In a label feeder, this lever presses a free-running roller on the liner and lifts it for threading. It swings on a 5 mm pin between two plates 51 mm apart. Taking the pin's axis as datum, the roller (12 mm across, 14 long, on a 4 mm pin) lies 27 mm forward and 3.6 below, centred 34.5 mm from the far plate. A 10 mm spring stands 12.5 mm forward at the same place across, between a fixed seat 13.5 above the axis and the lever 3 below it, and pushes with 101 N. A release cam of 6 mm radius, with a flat 3 mm from its centre, turns 18 mm behind and 1 above, within 8 mm of the far plate, and must lift the roller by about 3 mm. The driven roller's top is 9.5 below the axis and a deck 9 above; liners up to 31 mm wide pass between the rollers. Make 300 a year, for dry rooms.

The spring's 101 N at 12.5 mm gives 101 × 12.5 / 27 = 47 N on the liner. The lever is milled from 6061 bar, with its pin holes made in a jig.

It fills the width between the plates with 0.3 mm to spare at each side, so the long pivot bore keeps the roller square to the web. Two prongs hold the roller in a 15 mm gap. The underside stays 2 mm above the driven roller, so a liner wider than the gap passes freely.

A pocket 7.5 mm deep seats the spring. Only a narrow tail, 7.7 mm wide and 4.7 thick, runs back to the cam. Its top lies 0.8 mm under the cam's flat, and the full radius pushes it down by 2.2 mm, which lifts the roller 2.2 × 27 / 18 = 3.3 mm. The spring then gives about 136 N, so the tail carries 94 N. Bending at its root is 94 × 13 / 28.3 = 43 MPa, well within the alloy's strength.

The model, in CadQuery:

```python
"""Pinch rocker. A spring holds its roller on the liner.
x points forward, y up, and z from the far plate to the near one. The pivot pin's axis lies at x = 40, y = 155."""

import cadquery as cq

SPINE_T = 8
HEAD_W = 51
STEPPER_AT = (67, 97.5)
MODULE = 1
TEETH = 39
ROLLER_AT, ROLLER_D, PINCH_D, PINCH_SQUEEZE = (STEPPER_AT[0], STEPPER_AT[1] + MODULE * TEETH), 18, 12, 0.1
PINCH_AT = (ROLLER_AT[0], ROLLER_AT[1] + (ROLLER_D + PINCH_D) / 2 - PINCH_SQUEEZE)
ROCKER_AT = (40, 155)
ROCKER_Y = (147.5, 159.5)
ROCKER_TAIL = 152.2
ROCKER_PRONGS = 20
NIP_SPRING, NIP_SPRING_X, NIP_SPRING_Y = (1.6, 10, 21), 52.5, (152, 168.5)  # wire, outside and free length: 100 N, and 47 N at the nip
CAM_AT = (22, 156)
CAM_D = 12
WEB_Z = (27, 42)  # the lane of the 15 mm web, from the roll to the peel edge
TIGHT = 0.01

(low, high), side, back = ROCKER_Y, 0.3, ROCKER_AT[0] - 5
notch, nose = PINCH_AT[0] - PINCH_D / 2 - 1.3, PINCH_AT[0] + 4.5
tail_end = CAM_AT[0] - CAM_D / 2

# the profile in x and z, with its inner corners rounded
rocker = (
    cq.Workplane("XZ", origin=(0, high, 0))
    .polyline([
        (tail_end, side), (notch, side), (notch, ROCKER_PRONGS), (nose, ROCKER_PRONGS),
        (nose, WEB_Z[0]), (notch, WEB_Z[0]), (notch, WEB_Z[1]), (nose, WEB_Z[1]),
        (nose, HEAD_W - side), (back, HEAD_W - side), (back, SPINE_T), (tail_end, SPINE_T),
    ])
    .close()
    .extrude(high - low)
    .edges("|Y")
    .edges(cq.selectors.BoxSelector((back - 1, low, SPINE_T - 1), (notch + 1, high, WEB_Z[1] + 1)))
    .fillet(2.2)
)

# lower tops of the tail and the prongs
prong_top = PINCH_AT[1] + 4
rocker = rocker.cut(
    cq.Workplane("XY").box(back, high - ROCKER_TAIL, HEAD_W, centered=False).translate((0, ROCKER_TAIL, 0))
).cut(
    cq.Workplane("XY").box(nose - notch, high - prong_top, HEAD_W, centered=False).translate((notch, prong_top, 0))
)

# spring pocket
rocker = rocker.cut(
    cq.Workplane("XZ", origin=(NIP_SPRING_X, high, sum(WEB_Z) / 2))
    .circle((NIP_SPRING[1] + 0.5) / 2)
    .extrude(high - NIP_SPRING_Y[0])
)

# pivot hole, with its lead on the far side
rocker = (
    rocker.copyWorkplane(cq.Workplane("XY"))
    .moveTo(*ROCKER_AT)
    .circle(5.1 / 2)
    .cutThruAll()
    .faces("<Z")
    .edges("%CIRCLE")
    .chamfer(0.3)
)

# roller pin hole, with its lead on the near side
rocker = (
    rocker.copyWorkplane(cq.Workplane("XY"))
    .moveTo(*PINCH_AT)
    .circle((4 - TIGHT) / 2)
    .cutThruAll()
    .faces(">Z")
    .edges("%CIRCLE")
    .edges(">X")
    .chamfer(0.3)
)

result = rocker
```
